This support guides the sliding terminal of a film sealer's hot wire and insulates it from an earthed steel deck; 300 are needed a year. With x from the deck's left edge, y rearward from the wire and z up from the deck, the terminal is a 9.9 mm rod at y = 0, z = 20 from x = 8 to 56, and a 13.5 mm spring between x = 8 and 26 pushes its 14 mm head left with up to 25 N over 5 mm. The lead rises through a deck hole at x = 34.5, in a grommet 19 mm wide and 2 mm high, to a lug at x = 33 to 38; M4 nuts sit under the deck at x = 12 and 36, y = -30, and the room ends at x = 50, y = -50 and 12, and z = 30, where film passes.

Phenolic laminate insulates the terminal and doesn't melt beside hot metal. At 300 a year the block is milled from plate, 48 x 53.5 x 29.5 mm.

A 10 mm bore guides the rod. From the left it opens to 15 mm for a depth of 26 mm, and the shoulder left there is the spring's seat. A 14 mm window from below lets lug and lead move the full 5 mm with the rod; it stops 4 mm under the top, so the live lug stays covered. A recess of 20 x 2.5 mm clears the grommet, and the block sits flat on the deck.

The room behind the wire ends after 12 mm, so both screws stand in front. The spring's pull, 30 mm to the side of them, tries to turn the block: 25 x 30 / 24 = 31 N on each screw, which is little for M4. Counterbores 4.5 mm deep sink the heads below the film.

The part in OpenSCAD (millimetres):

```openscad
// Clamp support front. x = 0 is its right end, 48 from the deck's left edge; y = 0 is the wire, and z = 0 the deck.

$fn = 96;

CLEAR_M4 = 4.5;
CLAMP_L = 48;
CLAMP_H = 29.5;
CLAMP_AXIS = 20;
CLAMP_FRONT = [-42, 11.5, -30];  // y0, y1, screw line
CLAMP_SCREWS = [-36, -12];
CLAMP_SINK_D = 8;
CLAMP_SINK = 4.5;
CORE_D = 10;
WIRE_SPRING_SEAT = 22;
SPRING_POCKET_D = 15;
LUG_WINDOW_D = 14;
LUG_WINDOW_X = 13.5;
GROMMET_RECESS = [20, 2.5];  // diameter, depth
eps = 0.01;


// A rectangle between limits.
module panel(u0, u1, v0, v1, radius) {
    offset(r = radius) offset(delta = -radius)
        translate([u0, v0]) square([u1 - u0, v1 - v0]);
}

// A cylinder along x, on the clamp axis.
module bore(d, start, end) {
    translate([start, 0, CLAMP_AXIS]) rotate([90, 0, 90])
        cylinder(d = d, h = end - start);
}

// A cylinder along z.
module hole(d, start, end, centre) {
    translate([centre[0], centre[1], start])
        cylinder(d = d, h = end - start);
}

// Window and grommet let core, lug and lead slide 5 outward; the longer leg of the wire grows 3.6 in the longest pulse.
module clamp_support(y0, y1, screw_line) {
    difference() {
        linear_extrude(CLAMP_H) panel(-CLAMP_L, 0, y0, y1, 2);
        bore(CORE_D, -CLAMP_L - eps, eps);
        bore(SPRING_POCKET_D, -CLAMP_L - eps, -WIRE_SPRING_SEAT);
        hole(LUG_WINDOW_D, -eps, CLAMP_AXIS + CORE_D / 2 + 0.5, [-LUG_WINDOW_X, 0]);  // the lead comes up from under the deck
        hole(GROMMET_RECESS[0], -eps, GROMMET_RECESS[1], [-LUG_WINDOW_X, 0]);
        for (x = CLAMP_SCREWS) {
            hole(CLEAR_M4, -eps, CLAMP_H + eps, [x, screw_line]);
            hole(CLAMP_SINK_D, CLAMP_H - CLAMP_SINK, CLAMP_H + eps, [x, screw_line]);
        }
    }
}

clamp_support(CLAMP_FRONT[0], CLAMP_FRONT[1], CLAMP_FRONT[2]);
```
